Datum: the sloping top face of a fryer's steel lid; y runs to the rear from the fryer's middle.

- Job: covers the edge of the lid's opening, holds a glass pane in it from above, and carries the lid's handle.
- Opening: 140.6 mm wide, y −144.8 to −8.2, corners 12.8 mm.
- Glass: 126 mm wide, y −135 to −50, 4 mm thick, its top level with the datum. A gasket round it measures 129 × 88 mm.
- A thin steel tray lies 5.6 mm below the datum and presses the gasket up. Screws come up through it at x ±66.5, y −34 (2.9 × 16 mm, on into the handle) and at x ±45, y −140.5 (2.9 × 6.5 mm).
- Handle: its two feet stand on this part over the first pair of screws.
- Load: lifts a lid of under 1 kg, 10 N.
- Steam and oil mist from below, oil at 190 °C; dishwasher.
- 200,000 a year.

Steam, hot oil mist and dishwashing together rule out most plastics. PPS-GF40 takes all three and moulds with thin ribs.

The frame is a plate 2.5 mm thick, 147 × 143 mm, so it covers the opening's edge by 3.2 mm all round. Its window is about 116 × 75 mm at the glass, which it laps by 5 mm, and flares upward at 20°.

Two rings of ribs, 2.5 mm deep, stand underneath. The outer one drops into the lid's opening with 0.3 mm of play; the inner one surrounds the gasket.

Four bosses, 6.5 mm across, reach down to the tray. They make a solid column at each screw, so tightening doesn't bend the thin tray. At the handle the holes are 3.4 mm and go right through, and the screw pulls handle, frame and tray together. At the front, blind 2.3 mm pilots stop 1.2 mm below the top, so no screw shows.

CAD program (FreeCAD, mm):

```python
"""Window frame."""

import math

import FreeCAD as App
import Part
from FreeCAD import Vector

DRAFT = 1
LOW_DRAFT = 0.6
PILOT = 2.3
CLEAR = 3.2
BOSS = 6.5
SIDES = (-1, 1)
FRAME_W, FRAME_FRONT, FRAME_REAR, FRAME_R, FRAME_T, FRAME_LAP = 147, -148, -5, 16, 2.5, 3.5
WINDOW_W = 116
WINDOW_FRONT = -130
WINDOW_REAR = -55
WINDOW_R = 8
GLASS_LAP = 5
BOW_L = 143
BOW_T = 10
BOW_Y = -34
BOW_SCREWS = [(s * (BOW_L - BOW_T) / 2, BOW_Y) for s in SIDES]
FRAME_SCREWS = [(s * 45, -140.5) for s in SIDES]
TRAY_Z = -5.6


def plan(w, y0, y1, r, z):
    """A rectangle, w wide and from y0 to y1, with round corners."""
    x = w / 2 - r
    centres = [(x, y1 - r), (-x, y1 - r), (-x, y0 + r), (x, y0 + r)]
    arcs = [
        Part.makeCircle(r, Vector(cx, cy, z), Vector(0, 0, 1), 90 * i, 90 * (i + 1))
        for i, (cx, cy) in enumerate(centres)
    ]
    edges = []
    for i, arc in enumerate(arcs):
        following = arcs[(i + 1) % 4]
        edges += [arc, Part.makeLine(arc.Vertexes[-1].Point, following.Vertexes[0].Point)]
    return Part.Wire(edges)


def prism(sketch, z0, z1, lean=DRAFT):
    """The sketch at z0, extruded to z1 and narrowing by its draft angle."""
    w, y0, y1, r = sketch
    d = abs(z1 - z0) * math.tan(math.radians(lean))
    start = plan(w, y0, y1, r, z0)
    end = plan(w - 2 * d, y0 + d, y1 - d, r - d, z1)
    return Part.makeLoft([start, end], True, True)


def pegs(d, z0, z1, points, lean=LOW_DRAFT):
    """Round bosses or holes, d across at z0."""
    h = abs(z1 - z0)
    end_r = d / 2 - h * math.tan(math.radians(lean))
    axis = Vector(0, 0, 1 if z1 > z0 else -1)
    return Part.makeCompound([Part.makeCone(d / 2, end_r, h, Vector(x, y, z0), axis) for x, y in points])


def frame_plan(inset):
    return FRAME_W - 2 * inset, FRAME_FRONT + inset, FRAME_REAR - inset, FRAME_R - inset


def window_plan(grow):
    return WINDOW_W + 2 * grow, WINDOW_FRONT - grow, WINDOW_REAR + grow, WINDOW_R + grow


# locate it in the lid, and the glass in it
ribs = (
    prism(frame_plan(FRAME_LAP), 0, -2.5)
    .cut(prism(frame_plan(FRAME_LAP + 1.5), -2.5, 0))
    .fuse(prism(window_plan(GLASS_LAP + 3), 0, -2.5))
    .cut(prism(window_plan(GLASS_LAP + 1.5), -2.5, 0))
)

frame = prism(frame_plan(0), 0, FRAME_T, 5)
top_edges = [e for e in frame.Edges if e.BoundBox.ZMin > FRAME_T - 0.01]

result = (
    frame.makeFillet(1.5, top_edges)
    .fuse(ribs)
    .fuse(pegs(BOSS, 0, TRAY_Z, BOW_SCREWS + FRAME_SCREWS))
    .cut(prism(window_plan(1), FRAME_T, 0, 20))
    .cut(pegs(CLEAR + 0.2, TRAY_Z, FRAME_T, BOW_SCREWS))
    .cut(pegs(PILOT, TRAY_Z, FRAME_T - 1.2, FRAME_SCREWS))
    .removeSplitter()
)
Part.show(result)
```
